The drive end of a shop-floor cart needs a removable side panel to keep feet and scrap away from the running gear. Each side of the cart has one, so 80 a year.

From the cart's middle, the next panel ends at 739 and the end cover's inner face is at 2,612. The frame's lower edge is 345 above the floor; keep at least 40 of ground clearance.

M6 threads wait in the frame at 749, 1,350, 2,200 and 2,591, each at heights 72 and 322. A stop button sits in a pocket centred at 2,435 and 208 high. The pocket's body is 68 x 78, its front plate 105 x 120, and four M5 screws on 86 x 100 hold it. The drive bay behind the panel gets warm, so let air out near 2,000. Expect kicks and knocks from pallets.

I use 3 mm S235 sheet, laser cut and left flat. The posts back it up, and at less than 13 kg one fitter can lift it off. It runs from 741 to 2,611.5 and from 50 to 343 high, so it clears both neighbours and the frame.

Eight holes of 7.5 give the M6 screws 0.75 of play each way, for the welded posts' error.

The stop pocket's opening is 69 x 79, half a millimetre larger all round than its body. Four holes of 6.4 around it take clinch nuts, since 3 mm is thin for an M5 thread. They are pressed in from the face that will lie inward, which alone makes a panel left or right.

The air opening is a pattern of slots and arcs, 206 wide, drawn as a wheel. The laser cuts it in the same run as the outline, so the wheel shape is a matter of looks.

CAD program (build123d, mm):

```python
"""Drive skirt."""

from build123d import *

LENGTH, WIDTH, DECK_TOP, CLEARANCE = 5250, 2500, 500, 50
SIDES = (-1, 1)
MAT_T = 5
DECK_T = 10
PLATE_TOP = DECK_TOP - MAT_T
FRAME_TOP = PLATE_TOP - DECK_T
CHANNEL_H = 140
FRAME_LOW = FRAME_TOP - CHANNEL_H
BODY_END = LENGTH / 2 - 10  # the deck overhangs the ends
SKIRT_T, SKIRT_GAP = 3, 2
SKIRT_TOP = FRAME_LOW - SKIRT_GAP
SKIRT_END = BODY_END - SKIRT_T - 0.5
TUBE = 40
RIVET_HEAD = (9.9, 0.6)
SILL_Z, TOP_SCREW_Z, SEAM_SCREW, SKIRT_HOLE = 72, 322, 9, 7.5
POST_X, POST_Y = (face - SKIRT_T - RIVET_HEAD[1] - TUBE / 2 for face in (WIDTH / 2, BODY_END))
RECESS_Y, RECESS_W = -120, 450
RECESS = (RECESS_Y - RECESS_W / 2, RECESS_Y + RECESS_W / 2)
SEAM_YS = (-1680, 740)
POST_YS = (-2150, -1010, RECESS[0] - TUBE / 2, RECESS[1] + TUBE / 2, 1350, 2200)
SIDE_SILL_SCREWS = sorted([*POST_YS, *(y + s * SEAM_SCREW for y in SEAM_YS for s in SIDES)])
SIDE_SCREW_YS = (-POST_Y, *SIDE_SILL_SCREWS, POST_Y)
VENT_YS, VENT_Z = (-1280, 2000), 200  # wheel-shaped vents
VENT_W, VENT_TOP, VENT_SHOULDER, VENT_SLIT = 206, 72, 36, 4
VENT_HUB, VENT_RING, VENT_RIM_R, VENT_NOTCH = 44, (55, 70), 92, (48, 26)
VENT_RIM_ARCS = ((166, 64), (236, 31), (273, 31), (310, 64))  # start and sweep
STOP_Y, STOP_Z = 2435, 208
POCKET_ROOM = (62, 72, 30)
POCKET_WALL = 3
POCKET_SCREWS = (86, 100)
WINDOW_R = 8
CLINCH = {4: (5.4, 7.9, 2), 5: (6.4, 8.7, 2), 6: (8.7, 11, 4)}  # self-clinching nuts: hole, body, height


def wheel_vent():
    half, slit = VENT_W / 2, VENT_SLIT
    with BuildSketch() as vent:
        Circle(VENT_RING[1])
        Circle(VENT_RING[0], mode=Mode.SUBTRACT)
        Rectangle(VENT_W, VENT_W, align=(Align.CENTER, Align.MIN), mode=Mode.SUBTRACT)
        Circle(VENT_HUB / 2)
        with Locations((0, VENT_TOP)):
            Rectangle(VENT_W, slit, align=(Align.CENTER, Align.MAX))
            Rectangle(*VENT_NOTCH, align=(Align.CENTER, Align.MAX))
        for start, sweep_angle in VENT_RIM_ARCS:
            SlotArc(Edge.make_circle(VENT_RIM_R, start_angle=start, end_angle=start + sweep_angle), slit)
        for s in SIDES:
            top, step = VENT_TOP - 2.5 * slit, half - VENT_RIM_R
            shoulder = [(half, top), (half - slit, top), (half - slit, VENT_SHOULDER + slit), (half - step - slit, VENT_SHOULDER + slit), (half - step - slit, VENT_SHOULDER), (half, VENT_SHOULDER)]
            Polygon(*[(s * x, y) for x, y in shoulder][::s], align=None)
    return vent.sketch


def pocket_seats(y):
    return [(y + a * POCKET_SCREWS[0] / 2, STOP_Z + b * POCKET_SCREWS[1] / 2) for a in SIDES for b in SIDES]


start = SEAM_YS[1] + SKIRT_GAP / 2
end = SKIRT_END
screws = SIDE_SCREW_YS
windows = ()
vent = VENT_YS[1]
stop = STOP_Y

with BuildPart() as sheet:
    with BuildSketch():
        with Locations((start, CLEARANCE)):
            Rectangle(end - start, SKIRT_TOP - CLEARANCE, align=Align.MIN)
        with Locations(*[(y, z) for y in screws if start < y < end for z in (SILL_Z, TOP_SCREW_Z)]):
            Circle(SKIRT_HOLE / 2, mode=Mode.SUBTRACT)
        for y, z, w, h in windows:
            with Locations((y, z)):
                RectangleRounded(w, h, WINDOW_R, mode=Mode.SUBTRACT)
        if vent:
            with Locations((vent, VENT_Z)):
                add(wheel_vent(), mode=Mode.SUBTRACT)
        if stop:
            with Locations((stop, STOP_Z)):
                RectangleRounded(POCKET_ROOM[0] + 2 * POCKET_WALL + 1, POCKET_ROOM[1] + 2 * POCKET_WALL + 1, 4, mode=Mode.SUBTRACT)
            with Locations(*pocket_seats(stop)):
                Circle(CLINCH[5][0] / 2, mode=Mode.SUBTRACT)
    extrude(amount=SKIRT_T)

result = sheet.part
```
